- Closes the end of a toy robot's shoulder stub. It holds the spring that makes the arm click, and is the arm's outer bearing.
- Datum: end face of the stub, on its axis; plus is outward.
- Stub: plastic, 12.6 mm across at its end, with two flats 10.7 mm apart that face forward and back. A 2.6 x 8 tapping screw comes through it from inside and stands out 6 mm.
- Spring: 16.8 mm outside, 1.4 mm wire. It starts at -18 and must be 15 mm long when fitted, which gives 25 N.
- Arm: an ABS tube, 17.4 mm bore from -3 outward, its axis tilted 2°. It turns by hand and never fast. Free room to +14.
- Loads: 67 N outward when the arm is pulled, with the spring shut solid; 390 N sideways when the fist is pulled.
- 120,000 a year.

Three jobs share one turned shape. It is moulded in acetal, which slides well on the ABS tube.

A skirt reaches 3 mm back over the stub. Its rim, from 13.6 to 17 mm across, seats the spring at exactly -3. Inside, a 12.8 mm socket centres the cap on the stub, so the sideways 390 N goes into the stub and not the screw. With the arm hanging, the stub bears over the 10.7 mm between its flats: 390 / (10.7 x 2.6) = 14 MPa. With the arm raised forward, the load comes square to the flats and only the two round sides bear, each 3 mm wide: 390 / (2 x 3 x 2.6) = 25 MPa. Acetal yields at about 60 MPa.

The outside is the journal, 17 mm across and 4.5 mm long. Over that length a 2° tilt takes up 0.16 mm, which the 0.4 mm of play allows; a long journal would bind.

The screw needs more depth than the 2 mm crown has, so a 5.6 mm post rises to +9 with a 2.05 mm pilot 7 mm deep. Between the pilot's lead-in and the screw's point, 3.5 mm of full thread carry 67 N at 67 / (π x 2.6 x 3.5) = 2.3 MPa.

The model, in FreeCAD:

```python
"""Spring cap. Screwed on the stub from inside. Its skirt seats the spring, and is the arm's outer journal."""

import math
import FreeCAD as App
import Part
from FreeCAD import Vector

WALL = 2
PIN_DRAFT = 0.6  # degrees, on the pilot hole
PILOT_D, PILOT_DEPTH = 2.05, 18
POST_D = 5.6
STUB_D = 13
SPRING_CAP_D, SPRING_CAP_SKIRT, SPRING_CAP_POST = 17, 3, 9


def turned(profile):
    """A body of revolution from its (radius, height) outline."""
    points = [Vector(x, 0, z) for x, z in profile]
    face = Part.Face(Part.makePolygon(points + points[:1]))
    return face.revolve(Vector(0, 0, 0), Vector(0, 0, 1), 360)


def pilot(deep):
    """Core pin for the screw's hole, with a lead-in."""
    depth, r = min(deep - WALL, PILOT_DEPTH), PILOT_D / 2
    return turned([(0, 0), (r + 0.35, 0), (r, 0.35), (r - depth * math.tan(math.radians(PIN_DRAFT)), depth), (0, depth)])


r, seat, post = SPRING_CAP_D / 2, STUB_D / 2 - 0.1, POST_D / 2
cap = turned([
    (0, 0),
    (seat - 0.03, 0),
    (seat, 0.4 - SPRING_CAP_SKIRT),
    (seat + 0.4, -SPRING_CAP_SKIRT),
    (r, -SPRING_CAP_SKIRT),
    (r - 0.05, WALL - 0.5),
    (r - 0.55, WALL),
    (post, WALL),
    (post - 0.1, SPRING_CAP_POST),
    (0, SPRING_CAP_POST),
])
cap = cap.cut(pilot(SPRING_CAP_POST))

result = cap
Part.show(result)
```
